Design the support for a 35 mm switchgear rail in the rear of a small guided vehicle, where a fitter works through an opening in the rear face. Take as datum the point on the steel floor plate below the rail's middle, with X to the rear: the rail's back is centred 59 mm above it, tilted 45° to face up and rearward, with M4 screws 100 mm either side of the middle, and the floor plate has M4 threads at X 71 mm, 60 mm either side. Rail and switchgear weigh 1.5 kg, with their centre about 40 mm off the rail's back, swivelling casters leave 250 mm of width, and 200 are needed a year in a dry interior.

One bend does the whole job: a flat foot on the floor plate and a sloping desk that carries the rail. Cut by laser from 2 mm DC01, bent and zinc-plated, it needs no welding and no tool.

The desk rises at 45° from a heel 57 mm behind the datum, passes behind the rail at its set height and runs 28 mm beyond the rail's middle. The foot reaches 24 mm rearward, with two 4.5 mm holes that a screwdriver reaches from above before the switchgear goes on. The length of 244 mm stays inside the casters' 250 mm.

The switchgear's centre hangs 29 mm ahead of the heel. That makes 15 N x 29 mm = 435 N mm on a section of 244 x 2²/6 = 163 mm³, under 3 MPa. The rail's screws go into clinch nuts, whose 5.4 mm holes are cut with the outline, so nobody has to hold a nut behind the desk.

The model, in CadQuery:

```python
"""Switch panel. A desk on the base plate between the rear casters; the middle of the rail is at x = 0."""

from math import cos, radians, sin, tan
import cadquery as cq

FLOOR_GAP = 25
FRAME_T = 4
BASE_Z = FLOOR_GAP + FRAME_T
RAIL_Z = 88
RAIL_TILT = 45
RAIL_SCREW = 100
SWITCH_PANEL, SWITCH_PANEL_SCREWS = (24, 244, 28), (14, 60)  # foot, length, and how far the desk runs up the slope past the rail's middle
PANEL_HEEL = (RAIL_Z - BASE_Z - 2) / tan(radians(RAIL_TILT))
TRAY_T = 2
CLEAR = {3: 3.4, 4: 4.5, 5: 5.5, 6: 6.6, 8: 9, 10: 11}  # ISO 273 medium
CLINCH = {4: (5.4, 7.9, 2), 5: (6.4, 8.7, 2), 6: (8.7, 11, 4)}  # hole, body, height


def polar(r, angle, x=0, y=0):
    return (x + r * cos(radians(angle)), y + r * sin(radians(angle)))


SWITCH_PANEL_HOLES = [(PANEL_HEEL + SWITCH_PANEL_SCREWS[0], s * SWITCH_PANEL_SCREWS[1]) for s in (-1, 1)]
RAIL_HOLES = [(0, -RAIL_SCREW), (0, RAIL_SCREW)]

foot, length, above = SWITCH_PANEL
top = polar(above, 180 - RAIL_TILT, 0, RAIL_Z - BASE_Z)
outer_heel = PANEL_HEEL - TRAY_T * tan(radians(RAIL_TILT / 2))

# Bent sheet
part = (
    cq.Workplane("XZ")
    .polyline([
        (PANEL_HEEL + foot, TRAY_T),
        (PANEL_HEEL, TRAY_T),
        top,
        polar(TRAY_T, 270 - RAIL_TILT, *top),
        (outer_heel, 0),
        (PANEL_HEEL + foot, 0),
    ])
    .close()
    .extrude(length / 2, both=True)
)
part = part.edges("|Y").edges(cq.selectors.NearestToPointSelector((PANEL_HEEL, 0, TRAY_T))).fillet(TRAY_T)
part = part.edges("|Y").edges(cq.selectors.NearestToPointSelector((outer_heel, 0, 0))).fillet(2 * TRAY_T)

# Screw holes in the foot
part = part.cut(
    cq.Workplane("XY").pushPoints(SWITCH_PANEL_HOLES).circle(CLEAR[4] / 2).extrude(TRAY_T)
)

# Clinch nut holes in the slope, on the rail
part = part.cut(
    cq.Workplane("XY", origin=(0, 0, RAIL_Z - BASE_Z))
    .transformed(rotate=(0, RAIL_TILT, 0))
    .pushPoints(RAIL_HOLES)
    .circle(CLINCH[4][0] / 2)
    .extrude(3, both=True)
)

result = part
```
